Seven of these close the roof of a robot cutting cell, 84 a year, and let light in while they stop sparks and glare. Each lies on 40 mm wide steel bars, 1,286 mm apart between centres (20 mm less at the two ends of the roof), and on two edge bars with 2,240 mm between them, and must fit between posts 2,320 mm apart that rise past the roof; foam tape 14 mm wide lies under its rim, and along each shared bar a row of M6 screws stands in the seam between two neighbours. Nobody walks on the roof, so it carries only its own weight, through temperature swings of 20 K.

Sparks, glare and daylight together point to tinted polycarbonate. It is sawn from 10 mm sheet and needs no holes, since the screws stand in the seams.

The pane is 1,278 × 2,312 mm. That leaves 4 mm to the posts at each end and 8 mm between neighbours, or 1 mm on each side of an M6 screw. Over 20 K the width grows by 1,278 × 65×10⁻⁶ × 20 = 1.7 mm, or 0.8 mm a side, so the pane never presses on the screws. Each long edge still lies at least 16 mm on its bar, enough for the 14 mm tape.

The pane weighs 2.31 × 1.28 × 0.01 × 1,200 = 35 kg, which two people can lift. Held on all four sides, it sags by some 12 mm under its own weight. A thinner sheet would sag visibly more, and nothing is gained from a thicker one on a roof that nobody walks on.

The part in build123d (millimetres):

```python
"""Roof panel."""

import math
from collections import namedtuple
from build123d import *

CELL_L = 9000
CELL_W = 2400
POST_D = 40
PANEL_T = 10
PANELS = 7
PANEL_GAP = 8
STOCK = 4
MILL_R = 10
Slot = namedtuple("Slot", "place d length depth")
Facing = namedtuple("Facing", "place d")
Pad = namedtuple("Pad", "place length width")


def heading(place, way=(0, 0, 1)):
    return [round(v, 6) + 0.0 for v in ((place * Pos(*way)).position - place.position).normalized()]


def revolved(points, place=Location()):
    face = Face(Wire.make_polygon([(r, 0, z) for r, z in points]))
    return Solid.revolve(face, 360, Axis.Z).moved(place)


def drill(holes):
    """Drilled and tapped holes, each with its drill's point."""
    tools = []
    for place, d, depth, tap, tap_depth in holes:
        mouth = [(tap / 2, 1), (tap / 2, -tap_depth), (d / 2, -tap_depth)] if tap else [(d / 2, 1)]
        tools.append(revolved([(0, 1), *mouth, (d / 2, -depth), (0, -depth - 0.3 * d)], place))
    if tools:
        add(tools, mode=Mode.SUBTRACT)


def machine(cuts):
    """Faces, slots and seats; a seat has a lead-in at its mouth."""
    for cut in cuts:
        if isinstance(cut, Pad):
            extrude(oblong(cut.length, cut.width, MILL_R).moved(cut.place), amount=4 * STOCK, dir=heading(cut.place), mode=Mode.SUBTRACT)
            continue
        if isinstance(cut, Slot):
            extrude(slotted(cut.length, cut.d).moved(cut.place), amount=cut.depth, dir=heading(cut.place, (0, 0, -1)), mode=Mode.SUBTRACT)
            continue
        r = cut.d / 2
        if isinstance(cut, Facing):
            points = [(0, 0), (r, 0), (r, 4 * STOCK), (0, 4 * STOCK)]
        else:
            mouth = [(r, -cut.lead), (r + cut.lead, 0), (r + cut.lead, 0.2)] if cut.lead else [(r, 0.2)]
            points = [(0, -cut.depth), (r, -cut.depth), *mouth, (0, 0.2)]
        add(revolved(points, cut.place), mode=Mode.SUBTRACT)


def outline(points, plane=Plane.XY):
    return plane * Face(Wire.make_polygon(points if sum(a[0] * b[1] - b[0] * a[1] for a, b in zip(points, [*points[1:], points[0]])) > 0 else points[::-1]))


def two_circles(r0, r1, centres, place=Location()):
    """Two circles, the first at the origin and the second along x, joined by their tangents."""
    s = (r0 - r1) / centres
    c = math.sqrt(1 - s * s)
    a, b = (r0 * s, r0 * c), (centres + r1 * s, r1 * c)
    edges = [Edge.make_three_point_arc(a, (-r0, 0), (a[0], -a[1])), Edge.make_line((a[0], -a[1]), (b[0], -b[1])),
             Edge.make_three_point_arc((b[0], -b[1]), (centres + r1, 0), b), Edge.make_line(b, a)]
    return Face(Wire(edges)).moved(place)


def oblong(length, width, r):
    face = outline([(x * length / 2, y * width / 2) for x, y in ((-1, -1), (1, -1), (1, 1), (-1, 1))])
    return face.fillet_2d(r, face.vertices())


def slotted(length, width):
    return two_circles(width / 2, width / 2, length - width, Pos((width - length) / 2, 0, 0))


ROOF_W = CELL_W - 2 * POST_D
ROOF_PITCH = CELL_L / PANELS
ROOF_PANEL = (ROOF_W - PANEL_GAP, ROOF_PITCH - PANEL_GAP, PANEL_T)


def glazing(length, width, t, holes=(), cuts=()):
    with BuildPart() as pane:
        Box(length, width, t, align=(Align.MIN, Align.CENTER, Align.CENTER))
        machine(cuts)
        drill(holes)
    return pane.part


result = glazing(*ROOF_PANEL)
```
